An aircraft's tail cone is two 1.2 mm skins, upper and lower, that meet along its widest line at z = 1,630 mm above ground with a gap of 1 to 2 mm, and this part joins them from inside on one flank. The outside half breadth there falls from 615 mm at x = 9,700 (aft of the nose) to 470 mm at x = 10,600; a band under the skins ends at x = 9,745, and an opening for the tailplane starts at x = 10,390. The tail's weight at 3.75 g sends a shear flow of about 5 N/mm along the seam, rain must stay out, and two an aircraft make 24 a year.

Two skins that only meet edge to edge carry no shear, so the seam needs a lap on both sides. A strip 40 mm wide gives each skin nearly 20 mm of bond. At 5 N/mm that is about 0.25 MPa, which an adhesive joint carries easily.

I make it from the skins' own gauge and alloy, 1.2 mm 5052-H32, so that it follows them without forcing the seam out of line. The cone narrows and is rounded, but the strip bows less than 2 mm along its length and less than 0.2 mm across. So it is cut flat by laser and needs no forming: a light push by hand springs it to the skins. It lies about 0.15 mm under them for a paste adhesive, which also fills what the flat strip leaves across.

It starts 0.15 mm behind the band and stops at x = 10,388, 2 mm short of the tailplane's opening, which is 643 mm in x. The flank runs in by 102 mm on the way, so the strip itself is 651 mm long. It has no holes: the bond also seals the seam.

The model, in CadQuery:

```python
"""Cone strap."""

import math
import cadquery as cq

BOND = 0.15
SKIN = 1.2
FUSELAGE = [(150, 185, 800, 1110, 915, 2.3, 2.3), (300, 290, 740, 1265, 945, 2.3, 2.6), (600, 440, 680, 1530, 1010, 2.3, 3), (1150, 630, 642, 1880, 1110, 2.4, 3.5),
            (1700, 760, 632, 2105, 1195, 2.6, 3.9), (2250, 845, 630, 2225, 1265, 2.7, 4.1), (2900, 880, 630, 2275, 1300, 2.8, 4.2), (6600, 880, 630, 2275, 1300, 2.8, 4.2),
            (7300, 870, 635, 2240, 1320, 2.8, 4.1), (7700, 850, 670, 2205, 1355, 2.8, 4), (8400, 785, 795, 2140, 1450, 2.8, 3.7), (9700, 615, 1045, 2010, 1630, 2.7, 3.1),
            (10600, 470, 1225, 1895, 1630, 2.6, 2.8), (11250, 345, 1380, 1835, 1630, 2.4, 2.5), (11550, 255, 1470, 1800, 1630, 2.3, 2.3)]
CONE_X = 9700
BAND = 90  # the width of the straps under the joints between nose, cabin, boom and cone
STRAP_HALF = 20
TAIL_SPARS_X = (10450, 10850)


def sin(a):
    return math.sin(math.radians(a))


def cos(a):
    return math.cos(math.radians(a))


def between(a, b, steps):
    return [a + (b - a) * k / steps for k in range(steps + 1)]


def faired(rows, x):
    """The columns of rows at x, on a smooth curve that never overshoots them."""
    k = max(0, min(len(rows) - 2, sum(r[0] <= x for r in rows) - 1))
    rate = lambda i, c: (rows[i + 1][c] - rows[i][c]) / (rows[i + 1][0] - rows[i][0])

    def slope(i, c):
        p, q = rate(max(i - 1, 0), c), rate(min(i, len(rows) - 2), c)
        return 2 * p * q / (p + q) if p * q > 0 else 0

    h = rows[k + 1][0] - rows[k][0]
    t = (x - rows[k][0]) / h
    return [(1 + 2 * t) * (1 - t) ** 2 * rows[k][c] + t * (1 - t) ** 2 * h * slope(k, c) + t * t * (3 - 2 * t) * rows[k + 1][c] + t * t * (t - 1) * h * slope(k + 1, c) for c in range(1, len(rows[0]))]


def oval(half, high, fullness, angle):
    r = (abs(cos(angle)) ** fullness + abs(sin(angle)) ** fullness) ** (-1 / fullness)
    return half * r * cos(angle), high * r * sin(angle)


def inside(surface, depth):
    """The surface that lies depth under this one."""
    def under(x, u):
        (y, z), (y0, z0), (y1, z1), (ya, za), (yb, zb) = (surface(x + dx, u + du) for dx, du in ((0, 0), (0, -1e-3), (0, 1e-3), (-0.5, 0), (0.5, 0)))
        run = math.hypot(y1 - y0, z1 - z0)
        ny, nz = (z0 - z1) / run, (y1 - y0) / run
        step = depth * math.hypot(1, (yb - ya) * ny + (zb - za) * nz)
        return y + ny * step, z + nz * step
    return under if depth else surface


def curve(point, u0, u1, arcs):
    """A smooth run of edges along point(u)."""
    us, e = between(u0, u1, arcs), (u1 - u0) / arcs / 300
    knots = [(cq.Vector(*point(u)), (cq.Vector(*point(u + e)) - cq.Vector(*point(u - e))) * 50) for u in us]
    return [cq.Edge.makeBezier([a, a + da, b - db, b]) for (a, da), (b, db) in zip(knots, knots[1:])]


def lofted(sections, bay=4):
    """A solid through the sections, lofted in bays of a few steps each."""
    bays = [cq.Solid.makeLoft(sections[k:k + bay + 1]) for k in range(0, len(sections) - 1, bay)]
    walls = [face for part in bays for face in part.Faces() if face.geomType() != "PLANE"]
    ends = [cq.Face.makeFromWires(sections[0]), cq.Face.makeFromWires(sections[-1])]
    return cq.Solid.makeSolid(cq.Shell.makeShell([ends[0], *walls, ends[1]]))


class Shell:
    """A formed skin: the part of a surface between two stations and two rims. rims(x, point) gives the rims' u."""

    def __init__(self, surface, x0, x1, steps, rims, arcs, wall=SKIN):
        self.surface, self.rims, self.arcs, self.wall = surface, rims, arcs, wall
        self.stations = [x0 + (x1 - x0) * (t - 0.07 * sin(360 * t)) for t in between(0, 1, steps)]  # closer at the ends

    def line(self, x, depth):
        surface = inside(self.surface, depth)
        return curve(lambda u: (x, *surface(x, u)), *self.rims(x, lambda u: surface(x, u)), self.arcs)

    def solid(self):
        sections = []
        for x in self.stations:
            outer, inner = self.line(x, 0), self.line(x, self.wall)
            sections.append(cq.Wire.assembleEdges([
                *outer,
                cq.Edge.makeLine(outer[-1].endPoint(), inner[-1].endPoint()),
                *inner[::-1],
                cq.Edge.makeLine(inner[0].startPoint(), outer[0].startPoint()),
            ]))
        return lofted(sections)


def fuselage_sizes(x):
    return faired(FUSELAGE, x)


def cone_waist(x, u):
    """The tail cone along its widest line, alike above and below it."""
    half, _, crown, mid, above, _ = fuselage_sizes(x)
    y, z = oval(half, crown - mid, above, u)
    return y, z + mid


def middle_rims(u):
    """For a strap under a seam that keeps its place round the section."""
    def rims(x, point):
        reach = STRAP_HALF / math.dist(point(u - 0.5), point(u + 0.5))
        return u - reach, u + reach
    return rims


UNDER_BAND = BOND + SKIN
CONE_STRAP = Shell(inside(cone_waist, UNDER_BAND), CONE_X + BAND / 2 + BOND, TAIL_SPARS_X[0] - 62, 8, middle_rims(0), 2)

result = cq.Workplane(obj=CONE_STRAP.solid())
```
